Design the arm that carries one motor of a 249 g quadcopter. We need 6,000 a year plus spares, which must sell for €2. One stocked part should serve all four corners, which are mirror images in pairs.

Measure x from the frame's centre along the arm, y across it.
- Motor at x = 107.35: four M2 screws on a 12 mm circle, at 45° to the arm, with a shaft clip in the middle that needs relief. Thrust is 7 N upward.
- Two flat plates clamp the root from above and below, out to x = 36. Screws: M3 at (32.0, -0.1), M2 at (14.1, -1.6). A board's M2 screw also passes at (17.9, -2.0).
- The frame's centre line crosses the origin at -51.5°. The mirrored arm lies beyond it and may serve as a stop.

Limit: 5 g. Motor wires are taped along the arm, and a bare one must not short. Breaking in a crash is acceptable.

Price and bare wires point to phenolic laminate, routed from 4 mm sheet. A 5 mm arm would weigh about 5.4 g, over the limit.

The beam is 6.4 mm wide and swells round the M3 hole. That hole is still the weakest section, with 5.2 mm of width left: 7 × 75.3 / (5.2 × 4² / 6) = 38 MPa at full thrust, against roughly 120 MPa. The motor rises about 3.6 mm, the cost of this material.

The root is solid, so both screws clamp the full thickness. Its end is cut parallel to the frame's centre line and 0.05 mm short of it, so two arms butt together in a crash.

Turned over, the same arm fits the mirrored corners. Both faces are therefore chamfered 0.3 mm, to spare the wires. A teardrop opening clears the shaft clip, and a tip with two windows reaches 17 mm past the motor's centre.

CAD program (build123d, mm):

```python
"""Arm."""

import math
from build123d import *

ARM = 4
M2_CLEAR, M3_CLEAR = 2.2, 3.2  # ISO 273, fine
MOTOR_SPAN = (133.7, 168)
MOTOR_CIRCLE = 12  # 2004 motor: four M2 on a 12 mm circle
SMALL_BOARD, LARGE_BOARD = 20, 25.5  # standard 20 x 20 and 25.5 x 25.5 board patterns, M2
POST_SPAN = (40, 50)
MOTOR_R = math.hypot(*MOTOR_SPAN) / 2
ARM_ANGLE = math.degrees(math.atan2(MOTOR_SPAN[1], MOTOR_SPAN[0]))
QUADRANTS = [(1, 1), (-1, 1), (-1, -1), (1, -1)]


def pattern(span_x, span_y, centre_x=0):
    """The four corners of a rectangle on the centre line."""
    return [(centre_x + sx * span_x / 2, sy * span_y / 2) for sx, sy in QUADRANTS]


def across(corners):
    """The same corners on the other side of the centre line, in the same sense."""
    return [(x, -y, r) for x, y, r in reversed(corners)]


def whole(half):
    """A symmetric outline from one half."""
    return half + across(half)


def pair(corners):
    return [corners, across(corners)]


def on_arm(x, y):
    """A point of the frame's rear right quarter, measured along and across its arm."""
    point = Vector(x, y).rotate(Axis.Z, -ARM_ANGLE)
    return point.X, point.Y


POSTS = pattern(*POST_SPAN)
NUTS = pattern(SMALL_BOARD, SMALL_BOARD)
BOARD_HOLES = pattern(LARGE_BOARD, LARGE_BOARD)
WINDOW_R = 0.8  # the least inside radius
BEAM = 3.2  # half the width
ARM_CHAMFER = 0.3
ARM_HEAD = [(MOTOR_R + x, y, r) for x, y, r in [(17.1, 2.1, 2.2), (4.5, 6.5, 2.2), (1.8, 5.4, 2), (-1.8, 5.4, 2), (-4.8, 6.7, 2), (-8.2, BEAM, 5)]]
ARM_BOSS = [(35.2, BEAM, 1.5), (32, 4.5, 4), (28.8, BEAM, 1.5)]  # round the outer screw
ARM_FOOT = [(*on_arm(x, y), r) for x, y, r in [(6.3, 13.1, 3), (6.3, 0.05, 0.8), (12.8, 0.05, 0.8), (12.8, 6.6, 3), (16.7, 11.6, 3)]]  # ends 0.1 from the opposite arm, which stops it in a crash
ARM_OUTLINE = ARM_HEAD + ARM_BOSS + ARM_FOOT + [(25, -BEAM, 4)] + across(ARM_HEAD + ARM_BOSS)
GUARD_WINDOWS = pair([(MOTOR_R + x, y, WINDOW_R) for x, y in [(5.7, 0.5), (14, 0.5), (14, 2.05), (7.3, 4.4), (5.7, 2.2)]])
SHAFT_RELIEF = [(MOTOR_R + x, y, r) for x, y, r in whole([(2.4, 3.3, 2.4), (-5.7, 0.9, 1)])]
MOTOR_HOLES = pattern(MOTOR_CIRCLE / math.sqrt(2), MOTOR_CIRCLE / math.sqrt(2), MOTOR_R)
ARM_OUTER_HOLE, ARM_INNER_HOLE, ARM_BOARD_HOLE = (on_arm(*points[0]) for points in (POSTS, NUTS, BOARD_HOLES))


def outline(corners):
    """A face through corners (x, y, radius)."""
    with BuildSketch() as sketch:
        Polygon(*[c[:2] for c in corners], align=None)
        for x, y, radius in corners:
            if radius:
                fillet(sketch.vertices().sort_by_distance((x, y, 0))[0], radius)
    face = sketch.face()
    return face if face.normal_at().Z > 0 else -face


def outlines(shapes):
    return [outline(corners) for corners in shapes]


with BuildPart() as arm:
    extrude(outline(ARM_OUTLINE), ARM)
    chamfer(arm.faces().filter_by(Plane.XY).edges(), ARM_CHAMFER)
    extrude(outlines(GUARD_WINDOWS + [SHAFT_RELIEF]), ARM, mode=Mode.SUBTRACT)
    with Locations(*MOTOR_HOLES, ARM_INNER_HOLE, ARM_BOARD_HOLE):
        Hole(M2_CLEAR / 2)
    with Locations(ARM_OUTER_HOLE):
        Hole(M3_CLEAR / 2)

result = arm.part
```
